Between the shaft and the magnets of a low-inertia servo rotor sits this sleeve. It carries the torque and the magnetic flux from pole to pole. Positions count from its middle.

- Shaft: 26.035 mm ground seat, with a collar that stops the sleeve at +42. The rear end may reach -42.
- Magnets: eight round the circumference in three rings, each 25.4 mm long and 16 mm wide, bonded on 43 mm diameter. Allow 0.2 mm at both ends of each. They work at about 0.9 T.
- Two balance rings, 33.95 mm bore and 3 mm thick, one beyond each end of the magnets.
- Peak torque 19.8 Nm, 5,000 rpm.
- 6,000 a year.

The magnets' field stands still relative to the rotor, so the core can be solid steel rather than laminated. S355 tube, turned with a ground bore, is cheap and wastes little.

The wall is 8.5 mm. Half a magnet's flux passes through it: 16 x 0.9 / 2 / 8.5 = 0.85 T, well below saturation.

The magnet land is 3 x 25.4 + 4 x 0.2 = 77 mm long. At each end a 34 mm seat, 3.5 mm long, takes a balance ring against the land's shoulder. The last 0.5 mm is chamfered so that the ring starts straight. This brings the length to 84 mm, all of the room.

The bore is 26.000 mm, so the core is shrunk on hot with 0.035 mm of interference and needs no keyway, which would disturb the balance. Its edges are chamfered 0.5 mm.

CAD program (CadQuery, mm):

```python
"""Rotor core. A land for the magnets between two seats for the balance rings."""

import cadquery as cq

CORE_SEAT = 26
STACK = 76.2
CORE_D = 43
MAGNET_RINGS = 3
MAGNET_GAP = 0.2  # at both ends of each magnet, for its tolerance and its glue
BALANCE_SEAT = 34
BALANCE_T = 3
CORE_EDGE = 0.5
CORE_LAND = STACK + (MAGNET_RINGS + 1) * MAGNET_GAP
CORE_L = CORE_LAND + 2 * (BALANCE_T + CORE_EDGE)

core = (
    cq.Workplane("XZ")
    .moveTo(CORE_SEAT / 2, 0)
    .lineTo(CORE_SEAT / 2, CORE_L / 2 - CORE_EDGE)
    .lineTo(CORE_SEAT / 2 + CORE_EDGE, CORE_L / 2)
    .lineTo(BALANCE_SEAT / 2 - CORE_EDGE, CORE_L / 2)
    .lineTo(BALANCE_SEAT / 2, CORE_L / 2 - CORE_EDGE)
    .lineTo(BALANCE_SEAT / 2, CORE_LAND / 2 + 0.2)
    .tangentArcPoint((BALANCE_SEAT / 2 + 0.2, CORE_LAND / 2), relative=False)
    .lineTo(CORE_D / 2 - 0.2, CORE_LAND / 2)
    .lineTo(CORE_D / 2, CORE_LAND / 2 - 0.2)
    .lineTo(CORE_D / 2, 0)
    .close()
    .revolve(360, (0, 0), (0, 1))
    .mirror("XY", union=True)
)

result = core
```
